This arm reaches from the outer side of an exoskeleton's left shank to the front of the patient's shin, and swings out to let the leg in. Take the upright hinge axis, at the arm's mid-height, as datum. A 6 mm hinge pin stands there and a 6 mm latch pin 47 mm ahead; both pass through a slot in the shank, 31 mm high and 15 mm deep, whose outer face is 7.5 mm outboard of the axis. The padded shell mounts against a face 123 mm ahead, with two M5 screws at mid-height, 115.5 and 133.5 mm inboard, and hooks over the arm's top edge. The shin pushes the shell forward with 860 N. Unlatched, the arm opens 98°, until the slot's rear edge stops it. It works indoors, at 30 pieces a year.

The load acts 124.5 mm inboard of the pins, so bending sizes the arm: 860 N × 0.1245 m = 107 N·m. The two pins, 47 mm apart, take this as 2.3 kN each.

I mill it from 7075-T6 plate as one L-shaped piece, 28 mm high. The part along the shank is 14.7 mm thick. Its weakest section is at the latch hole, where 107 N·m gives about 117 MPa. The front part tapers from 16 mm at the corner to 8 mm at the tip, because its moment falls toward the pad. The corner has a 26 mm radius inside and 38 mm outside.

The tail is rounded about the hinge axis, so that it turns within the slot. Small Ø10 bosses above and below the hinge bring the height to 30.7 mm. They leave 0.3 mm of play and keep the arm's painted top and bottom off the slot. Its inboard face and tail clear the slot's floor too. That floor lies 7.5 mm from the hinge axis; an arm of the slot's full 15 mm would lie on it with no gap for paint, and bind. So that face and the tail's radius are 7.2 mm from the axis, which leaves 0.3 mm for both coats and the pin's play. The outer face lies flush with the shank's, 7.5 mm from the axis. The M5 threads go right through the front part.

CAD program (build123d, mm):

```python
"""Left shin arm. x points forward, y outboard and z up along the shank; the hinge axis at the arm's mid-height, the brief's datum, is at (3, 219.5, -103)."""

import functools
import math
from typing import NamedTuple
from build123d import *

SHANK = 395
ANKLE_Z = 165
SHANK_LEAN = 20
SHANK_OUT = 227
SHIN_CUFF = (55, 95)
SHIN_CUFF_R = 66
SHIN_ARM_X = 126
SHIN_ARM_Z = (-117, -89)
SHIN_ARM_T = 15
SHIN_ARM_TIP = 8
SHIN_ARM_GAP = 1.5
SHIN_ARM_PLAY = 0.3  # to the slot's floor, for both coats of paint and the pin's play
SHIN_HINGE_X = 3
LATCH_X = 50
LATCH_HOLE = 6.1
PITCH = {3: 0.5, 4: 0.7, 5: 0.8, 6: 1, 8: 1.25, 10: 1.5}
X = Vector(1, 0, 0)
Z = Vector(0, 0, 1)


def place(frame, at, z=Z, x=None):
    return frame * Plane(at, x_dir=x, z_dir=z).location


def across(v):
    return Vector(v.X, -v.Y, v.Z)


def opposite(where):
    """The same place on the right side."""
    plane = Plane(where)
    return Plane(across(plane.origin), x_dir=across(plane.x_dir), z_dir=across(plane.z_dir)).location


SHIN = Pos(0, 0, ANKLE_Z) * Rot(0, SHANK_LEAN, 0) * Pos(0, 0, SHANK)
SHIN_RING = SHIN * Pos(*SHIN_CUFF)


class Screws(NamedTuple):
    """Like screws: each place is the face under the head, and grip is what lies between it and the thread."""

    spec: str
    grip: float
    places: list

    @property
    def d(self):
        return float(self.spec.split()[1].lstrip("M").split("x")[0])

    @property
    def length(self):
        return float(self.spec.split("x")[1])

    @property
    def both(self):
        return self._replace(places=self.places + [opposite(p) for p in self.places])


def screws(spec, grip, frame, head, points):
    return Screws(spec, grip, [place(frame, p, head) for p in points])


SHIN_PAD_SCREWS = screws("ISO10642 M5x16", SHIN_ARM_X - SHIN_CUFF[0] - SHIN_CUFF_R + 3, SHIN_RING, -X, [(SHIN_CUFF_R - 3, y, sum(SHIN_ARM_Z) / 2) for y in (-9, 9)])


def outline(*corners):
    """A face through corners (u, v) or (u, v, radius)."""
    spots, stops = [Vector(c[0], c[1]) for c in corners], []
    for k, corner in enumerate(corners):
        here, r = spots[k], corner[2] if len(corner) > 2 else 0
        back, on = (spots[k - 1] - here).normalized(), (spots[(k + 1) % len(spots)] - here).normalized()
        half = math.acos(max(-1, back.dot(on))) / 2
        stops.append((here + back * (r / math.tan(half)), here + (back + on).normalized() * (r / math.sin(half) - r), here + on * (r / math.tan(half))) if r else (here,))
    edges = []
    for this, following in zip(stops, stops[1:] + stops[:1]):
        if len(this) == 3:
            edges.append(Edge.make_three_point_arc(*this))
        if (this[-1] - following[0]).length > 1e-6:
            edges.append(Edge.make_line(this[-1], following[0]))
    face = Face(Wire(edges))
    return face if face.normal_at().Z > 0 else -face


def disc(d, u=0, v=0):
    return Face(Wire.make_circle(d / 2, Plane((u, v, 0))))


def prism(axis, start, end, *faces, at=Location()):
    """Faces extruded from start to end; they are drawn in (y, z) for "x", (x, z) for "y" and (x, y) for "z"."""
    plane = {"x": Plane.YZ.offset(start), "y": Plane.XZ.offset(-end), "z": Plane.XY.offset(start)}[axis]
    with BuildPart(mode=Mode.PRIVATE) as part:
        with BuildSketch(Plane(at * plane.location)):
            add(faces)
        extrude(amount=end - start)
    return part.part


def pad(*sizes, **where):
    add(prism(*sizes, **where))


def pocket(*sizes, **where):
    add(prism(*sizes, **where), mode=Mode.SUBTRACT)


@functools.cache
def revolved(*corners):
    """Corners (r, z) turned about z."""
    with BuildPart(mode=Mode.PRIVATE) as part:
        with BuildSketch(Plane.XZ):
            add(outline(*corners))
        revolve(axis=Axis.Z)
    return part.part


def bore(frame, places, *corners, mode=Mode.SUBTRACT):
    """A turned feature at each place; corners (r, z) run from one end to the other."""
    tool = revolved(*dict.fromkeys([(0, corners[0][1]), *corners, (0, corners[-1][1])]))
    add([frame.inverse() * p * tool for p in places], mode=mode)


def tapped(frame, s, through=0):
    """Tapped holes: through so much, or blind with the tap drill's hole beyond the thread."""
    r, pitch = s.d / 2, PITCH[s.d]
    core, thread = r - pitch / 2, -s.length - 1.6 * pitch
    if through:
        bore(frame, s.places, (r, 0.2 - s.grip), (r, -s.grip - through))
    else:
        bore(frame, s.places, (r, 0.2 - s.grip), (r, thread), (core, thread), (core, thread - 1.6 * pitch), (0, thread - 1.6 * pitch - core * math.tan(math.radians(20))))


@functools.cache
def make_shin_arm():
    """It tapers toward the pad, as its bending moment does."""
    (low, high), half = SHIN_ARM_Z, SHIN_ARM_T / 2
    r = half - SHIN_ARM_PLAY  # of the tail, which turns over the slot's floor
    tail, inner, rise = SHIN_HINGE_X - r, SHANK_OUT - half - r, SHIN_ARM_GAP - 0.15
    with BuildPart() as part:
        pad("z", low, high, outline((tail, SHANK_OUT, half), (SHIN_ARM_X + SHIN_ARM_T + 1, SHANK_OUT, 38), (SHIN_ARM_X + SHIN_ARM_TIP, 58, 3), (SHIN_ARM_X, 58, 3), (SHIN_ARM_X, inner, 26), (tail, inner, r)))
        pad("z", low - rise, high + rise, disc(10, SHIN_HINGE_X, inner + r))
        pocket("z", low - rise, high + rise, disc(6.1, SHIN_HINGE_X, inner + r), disc(LATCH_HOLE + 0.1, LATCH_X, inner + r))
        tapped(SHIN, SHIN_PAD_SCREWS, through=SHIN_ARM_T)
    return part.part


result = make_shin_arm()
```
